- Housing of a prosthetic knee's swing damper; 500 a year.
- Datum: swing axis (y) crosses rod axis (z); x forward.
- Piston: 15 mm diameter, 4.8 mm high, top running from z −9.6 to 5.6. The rod leaves upward.
- Gland: M17 × 0.75, flush at z 15; cone seat at z 9.7, 15.5 mm seal bore below.
- On the swing axis, each side: a needle (M4 × 0.5, 1 mm seat at y ±11.1, 6 mm seal bore) and a trunnion plate (face at y ±19.5, 8 mm pilot, two M4 screws at 7 mm radius).
- Oil to 90 bar. Each chamber needs its own needle, 78 bar relief ball and refill ball, all joined to one reservoir that absorbs 0.3 ml.
- Upward travel stays free for the first 5 mm.
- Bay: 42 mm wide, 34 at its floor; z −18.5 to 16, with the roof open between y ±12.3; front wall x 12.5, up to z −4 and open above; open behind. In it the body swings about y, from 1° back to 28° forward of upright. The knee's rear link and spring move in the roof's and front's openings, and leave a radius of 18 mm free round the swing axis there.

One billet of 7075-T6 holds cylinder, reservoir and valves, so no hose is needed. It is milled, bored and hard anodised. The bore is cut at 15.025 mm, because the coat takes 0.025 mm.

The reservoir, 9 mm across, lies crosswise behind the cylinder. The wall between them is 1.0 mm at its thinnest; even if it were that thin all round, hoop stress would be 9 × 7.5 / 1.0 = 68 MPa. Straight drillings from the front, top and bottom link the valves, and each is stepped so that its plug sets on a shoulder. A 14 mm cutter opens a crescent from each chamber to its valves.

A 1.2 mm port at z −3.2 connects cylinder and reservoir until the piston's ring covers it, which gives the free first travel. It is drilled through the fill hole, so it needs no plug of its own. The lower flanks step in by 1.5 mm to clear the narrowing bay.

CAD program (CadQuery, mm):

```python
"""Damper body."""

import math
import cadquery as cq

DAMPER_Y, DAMPER_TOP, DAMPER_BOTTOM, DAMPER_FRONT, DAMPER_STEP, DAMPER_HEEL = 17, 15, -17.5, 11, 1.5, 7.5
SHOULDER_Y, FACE_Y, FACE_R, PILOT_Y, PILOT_D = 12, 19.5, 10.3, 20.5, 8  # wall round the gland; face and pilot for each trunnion plate
BORE_D, BORE_FLOOR, BORE_RAMP = 15, -14.7, (5.5, 1)  # top and length of the piston ring's lead-in
GLAND_D, BORE_TOP, GLAND_RAMP, GLAND_TAP = 15.5, 9.7, (0.35, 0.6), 4.15  # the tap runs 1.7 pitches past the gland's thread, and the core 1.5 further
ANODISE = 0.025
GLAND_THREAD = 17
GLAND_PITCH = 0.75
CROSS_Z = 4.8  # check valves and outlets lie so far over and under the needles
VALVES = ((1, 1, CROSS_Z), (-1, -1, BORE_FLOOR + 0.4))  # flexion and extension: side, way to its chamber, and z of its riser's end
PORTS, PORT_CUTTER = ((1.8, 3.3, 5.6), (0, -5.2, BORE_FLOOR)), (14, 1)  # a crescent in the bore's wall opens each chamber to its riser: centre and underside, diameter and width
STAGE_D, STAGE_Z = 1.2, -3.2  # this port lets the knee bend freely until the piston's ring covers it at 50 degrees; from there the needle brakes heel rise
RETURN_Y, CHECK_Y, OUTLET_Y, SEAT_Y, RISER_Y = 9.5, 10.8, 11, 11.1, 12.3
SEAT_D = 1
CHECK_SEAT_D = 1.9
RISER_D = 2.2
RETURN_D = 1.8
OUTLET_D = 2
VALVE_BORE = 3.3
PLUG, VALVE_PLUG = (3, 3.6), (4, 4)  # ball expander plugs, each set on the shoulder of its drilling
CHECK_REACH, RELIEF_REACH, RELIEF_Z = 13, 12.4, 2.6  # from a plug's face to its ball's seat, and that seat from the needles
RESERVOIR_X, RESERVOIR_D, RESERVOIR_R, RESERVOIR_DEPTH = -13, 9, 7.5, 37.5
BUNG_D = 10
BUNG_TAP = 11.2
DAMPER_BACK = RESERVOIR_X - RESERVOIR_R
FILL_SCREW = (3, 4)
FILL_FLAT = (0.9, -6)  # z at both ends of the rear face, on which the fill washer seats
DIAL_SCREW_R = 7
DIAL_SCREW_ANGLE = -33
DIAL_TAP = 5.1
NEEDLE_THREAD = 4
NEEDLE_PITCH = 0.5
NEEDLE_THREAD_Y = 13.7
NEEDLE_HEAD_Y = (17.25, 20.15)
NEEDLE_BORE = 6
NEEDLE_RAMP = (0.3, 0.5)
PITCH = {2.5: 0.45, 3: 0.5, 4: 0.7, 5: 0.8, 6: 1, 8: 1.25, 10: 1.5}
DIAL_SCREWS = [(s * DIAL_SCREW_R * math.sin(math.radians(DIAL_SCREW_ANGLE)), s * DIAL_SCREW_R * math.cos(math.radians(DIAL_SCREW_ANGLE))) for s in (1, -1)]


def belt(workplane, *wheels):
    """The outline of a belt laid anticlockwise round wheels (x, y, radius)."""
    runs = []
    for (x, y, r), (u, v, s) in zip(wheels, wheels[1:] + wheels[:1]):
        way = math.atan2(v - y, u - x) - math.asin((s - r) / math.hypot(u - x, v - y))
        out = (math.sin(way), -math.cos(way))
        runs.append(((x + out[0] * r, y + out[1] * r), (u + out[0] * s, v + out[1] * s)))
    outline = workplane.moveTo(*runs[0][0])
    for (_, end), (start, _) in zip(runs, runs[1:] + runs[:1]):
        outline = outline.lineTo(*end).tangentArcPoint(start, relative=False)
    return outline.close()


def hole(mouth, way, *steps, lead=0, ramp=0):
    """The cutter of a stepped hole of (diameter, depth) from its mouth, with a lead-in as long as ramp."""
    section, z = [(0, 0), (steps[0][0] / 2 + lead, 0)], ramp
    for k, (d, depth) in enumerate(steps):
        if k or lead:
            section.append((d / 2, z))
        section.append((d / 2, depth))
        z = depth
    section.append((0, z))
    cutter = cq.Workplane("XZ").polyline(section).close().revolve(360, (0, 0, 0), (0, 1, 0))
    return cutter.val().moved(cq.Plane(origin=mouth, normal=way).location)


def tapped(d, depth):
    """The steps of a blind tapped hole."""
    pitch = PITCH[d]
    return (d, depth), (d - pitch, depth + 2 * pitch)


def damper_face(way):
    return DAMPER_TOP if way > 0 else DAMPER_BOTTOM


def damper_holes():
    """Every drilling of the damper body: name, mouth, way, steps.

    Each chamber leads by a riser to its needle and to a relief valve, which sits on the riser's end; both drain to the reservoir, and a check valve refills the riser from there.
    """
    to_reservoir, fill = DAMPER_FRONT - RESERVOIR_X, FILL_SCREW[0]
    holes = [("reservoir", (RESERVOIR_X, FACE_Y, 0), (0, -1, 0), [(BUNG_D, BUNG_TAP), (RESERVOIR_D, RESERVOIR_DEPTH)]),
             ("fill", (DAMPER_BACK, 0, STAGE_Z), (1, 0, 0), [*tapped(fill, FILL_SCREW[1] + 1.5), (STAGE_D, 1 - DAMPER_BACK - BORE_D / 2)])]
    for s, way, end in VALVES:
        inward, face = (0, -s, 0), abs(damper_face(-way))
        holes += [("needle", (0, s * PILOT_Y, 0), inward, [(NEEDLE_BORE, PILOT_Y - NEEDLE_HEAD_Y[0] + 0.1), (NEEDLE_THREAD, PILOT_Y - NEEDLE_THREAD_Y + 1.5 * NEEDLE_PITCH),
                                                          (NEEDLE_THREAD - NEEDLE_PITCH, PILOT_Y - SEAT_Y), (SEAT_D, PILOT_Y - RETURN_Y)]),
                  ("relief", (0, s * RISER_Y, damper_face(-way)), (0, 0, way), [(VALVE_PLUG[0], face - RELIEF_Z - RELIEF_REACH + VALVE_PLUG[1]), (VALVE_BORE, face - RELIEF_Z), (RISER_D, face + abs(end))]),
                  ("check", (DAMPER_FRONT, s * CHECK_Y, way * CROSS_Z), (-1, 0, 0), [VALVE_PLUG, (VALVE_BORE, CHECK_REACH), (CHECK_SEAT_D, to_reservoir - 1.5)]),
                  ("outlet", (DAMPER_FRONT, s * OUTLET_Y, -way * CROSS_Z), (-1, 0, 0), [PLUG, (OUTLET_D, to_reservoir - 1)]),
                  ("return", (DAMPER_FRONT, s * RETURN_Y, 0), (-1, 0, 0), [PLUG, (RETURN_D, to_reservoir - RESERVOIR_D / 2 + 0.5)])]
        holes += [("screw", (u, s * FACE_Y, w), inward, [(4, DIAL_TAP), (4 - PITCH[4], DIAL_TAP + 1.1)]) for u, w in DIAL_SCREWS]
    return holes


def damper_outline(corner=(-2, DAMPER_TOP - 3, 3), step=0):
    heels = [(s * (DAMPER_FRONT - DAMPER_HEEL), DAMPER_BOTTOM + step + DAMPER_HEEL, DAMPER_HEEL) for s in (-1, 1)]
    return belt(cq.Workplane("XZ"), (DAMPER_FRONT - 2, DAMPER_TOP - 2, 2), corner, (RESERVOIR_X, FILL_FLAT[0], RESERVOIR_R), (DAMPER_BACK + 2, FILL_FLAT[1] + step, 2), *heels)


body = (
    damper_outline().extrude(DAMPER_Y - DAMPER_STEP, both=True)
    .union(damper_outline(step=DAMPER_STEP).extrude(DAMPER_Y, both=True))  # the flanks clear the bay's lower corners
    .union(damper_outline((-9, DAMPER_TOP - 1.5, 1.5)).extrude(SHOULDER_Y, both=True))  # wall round the gland
    .union(belt(cq.Workplane("XZ"), (0, 0, FACE_R), (RESERVOIR_X, 0, RESERVOIR_R)).extrude(FACE_Y, both=True))
    .union(cq.Workplane("XZ").circle(PILOT_D / 2).extrude(PILOT_Y, both=True))
    .cut(hole((0, 0, DAMPER_TOP), (0, 0, -1), (GLAND_THREAD, GLAND_TAP), (GLAND_THREAD - GLAND_PITCH, DAMPER_TOP - BORE_TOP)))
    .cut(hole((0, 0, BORE_TOP), (0, 0, -1), (GLAND_D, BORE_TOP - BORE_RAMP[0]), lead=GLAND_RAMP[0], ramp=GLAND_RAMP[1]))
    .cut(hole((0, 0, BORE_RAMP[0]), (0, 0, -1), (BORE_D + ANODISE, BORE_RAMP[0] - BORE_FLOOR), lead=(GLAND_D - BORE_D - ANODISE) / 2, ramp=BORE_RAMP[1]))
)
for x, y, z in PORTS:
    port = belt(cq.Workplane("XY", origin=(0, 0, z)), (0, 0, PORT_CUTTER[0] / 2), (x, y, PORT_CUTTER[0] / 2))
    body = body.cut(port.extrude(PORT_CUTTER[1]))
for name, mouth, way, steps in damper_holes():
    lead, ramp = NEEDLE_RAMP if name == "needle" else (0, 0)
    body = body.cut(hole(mouth, way, *steps, lead=lead, ramp=ramp))

result = body
```
